- Two blue ridges run front to back over the black crown of a toy robot's helmet, one each side, tilted 26° from upright.
- Datum: the centre of the head; z points outward through the ridge's middle, y along the ridge.
- The crown is a ball of 21.3 mm radius with a 1.3 mm wall.
- For each ridge it has two slots, 2.2 mm wide and 3.1 mm long across the ridge, at y = ±4.
- The 16 g robot is thrown up and lands on its head from about 0.2 m, some 30 mJ, again and again.
- The head's centre is 67.2 mm above the ground, and the car may be 100 mm tall.
- No sharp ends. 200,000 a year.

The ridge lands first, so it should be low, rounded and well seated. I take a slice of an egg, 7.2 mm wide and 23 mm long at its fullest, and cut its underside to the crown's ball. What shows is about 6 mm wide and 3.1 mm high. It rests on the ball over nearly its whole length, so a fall presses it on rather than bending it. The car ends up about 89 mm tall.

An egg would run out to feather edges at both tips. I cut it square at y = ±11.3, which leaves blunt ends 0.8 mm high, and one of them takes the gate.

It is solid ABS, thin enough for that, moulded in blue so that nothing needs painting. Two 2 mm pegs at y = ±4 enter the crown's slots and keep it straight while the glue sets. Front and rear are alike, and so are left and right, so one shape fits both places.

CAD program (build123d, mm):

```python
"""Helmet ridge."""

import math
from build123d import *

DRAFT = 0.7
LEAD_IN = 0.3
PEG = 2.0
HEAD_Z = 67.2
HEAD_R = 21.1
RIDGE_FOOT = 18.3
RIDGE_PEG_Y = 4


def spot(axis, level, u, v):
    """A point of a sketch that is drawn square to an axis: (y, z), (x, z) or (x, y)."""
    return Vector({"x": (level, u, v), "y": (u, level, v), "z": (u, v, level)}[axis])


def edges_of(points, level=0, axis="z", slope=0):
    """The edges of a closed outline: lines, arcs through one point that has a third item, splines through more. slope lifts it along v."""
    edges, run = [], []
    for p in [*points, points[0]]:
        run.append(spot(axis, level + slope * p[1], p[0], p[1]))
        if len(p) == 2 and len(run) > 1:
            edges.append(Edge.make_line(*run) if len(run) == 2 else Edge.make_three_point_arc(*run) if len(run) == 3 else Edge.make_spline(run))
            run = run[-1:]
    return edges


def sketch(points, level=0, axis="z"):
    return Face(Wire(edges_of(points, level, axis)))


def inset(points, by):
    """A closed outline, moved inward."""
    after = [*points[1:], points[0]]
    turn = math.copysign(1, sum(p[0] * q[1] - q[0] * p[1] for p, q in zip(points, after)))
    normals = [Vector(p[1] - q[1], q[0] - p[0]).normalized() * turn for p, q in zip(points, after)]
    steps = [(m + n) * (by / (1 + m.dot(n))) for m, n in zip([normals[-1], *normals], normals)]
    return [(p[0] + s.X, p[1] + s.Y, *p[2:]) for p, s in zip(points, steps)]


def box(u0, u1, v0, v1):
    return [(u0, v0), (u1, v0), (u1, v1), (u0, v1)]


ADD, CUT, KEEP, TOOL = Mode.ADD, Mode.SUBTRACT, Mode.INTERSECT, Mode.PRIVATE


def feature(solids, mode=ADD, pair=False):
    """Applies solids to the piece in hand; pair: mirrored about x = 0 too."""
    solids = solids if isinstance(solids, list) else [solids]
    if mode != TOOL:
        add(solids + [s.mirror(Plane.YZ) for s in solids if pair], mode=mode)
    return solids[0]


def blend(*sections, axis="z", mode=ADD, pair=False):
    """A ruled loft through sections (outline, level[, slope]); flat sides stay planes."""
    rings = [edges_of(s[0], s[1], axis, *s[2:]) for s in sections]
    faces = [Face(Wire(rings[0])), Face(Wire(rings[-1]))]
    for a, b in (edges for low, high in zip(rings, rings[1:]) for edges in zip(low, high)):
        p, q, r, s = a @ 0, a @ 1, b @ 1, b @ 0
        flat = a.geom_type == GeomType.LINE and abs((q - p).cross(s - p).normalized().dot(r - p)) < 1e-8
        faces.append(Face(Wire.make_polygon([p, q, r, s])) if flat else Face.make_surface_from_curves(a, b))
    return feature(Solid(Shell(faces)).fix(), mode, pair)


def pad(points, start, end, axis="z", draft=DRAFT, mode=ADD, pair=False):
    """An extrusion that narrows by its draft from start to end."""
    if draft:
        return blend((points, start), (inset(points, abs(end - start) * math.tan(math.radians(draft))), end), axis=axis, mode=mode, pair=pair)
    return feature(Solid.extrude(sketch(points, start, axis), spot(axis, end - start, 0, 0)), mode, pair)


def led_in(places, d, start, end, axis, lead, draft, mode, pair):
    length = abs(end - start)
    section = sketch([(0, 0), (d / 2 + lead, 0), (d / 2, abs(lead)), (d / 2 + length * math.tan(math.radians(draft)), length), (0, length)], 0, "y")
    planes = [Plane(spot(axis, start, *p), z_dir=spot(axis, end - start, 0, 0)) for p in (places if isinstance(places, list) else [places])]
    return feature([Solid.revolve(section, 360, Axis.Z).moved(plane.location) for plane in planes], mode, pair)


def spigot(places, d, tip, root, axis="z", draft=0, mode=ADD, pair=False):
    """Pegs or journals with a chamfered tip."""
    return led_in(places, d, tip, root, axis, -LEAD_IN, draft, mode, pair)


def egg(at, rx, ry, rz):
    """An ellipsoid with its poles on y and its seam underneath."""
    ball = Solid.make_sphere(1, Plane((0, 0, 0), x_dir=(0, 0, -1), z_dir=(0, 1, 0)))
    return ball.transform_geometry(Matrix([[rx, 0, 0, at[0]], [0, ry, 0, at[1]], [0, 0, rz, at[2]], [0, 0, 0, 1]]))


def upright(points, low=20, high=70):
    return pad(points, low, high, draft=0, mode=TOOL)


def ball(r):
    return Solid.make_sphere(r, Plane((0, 0, HEAD_Z), x_dir=(0, 1, 0), z_dir=(0, 0, 1)))


with BuildPart() as ridge:
    add(egg((0, 0, 17.6), 3.6, 11.6, 6.8))
    add(ball(HEAD_R + 0.2).translate((0, 0, -HEAD_Z)).rotate(Axis.X, -90), mode=CUT)
    add(upright(box(-5, 5, -11.3, 11.3), RIDGE_FOOT, 30), mode=KEEP)
    spigot([(0, -RIDGE_PEG_Y), (0, RIDGE_PEG_Y)], PEG, 19.2, 22)

result = ridge.part
```
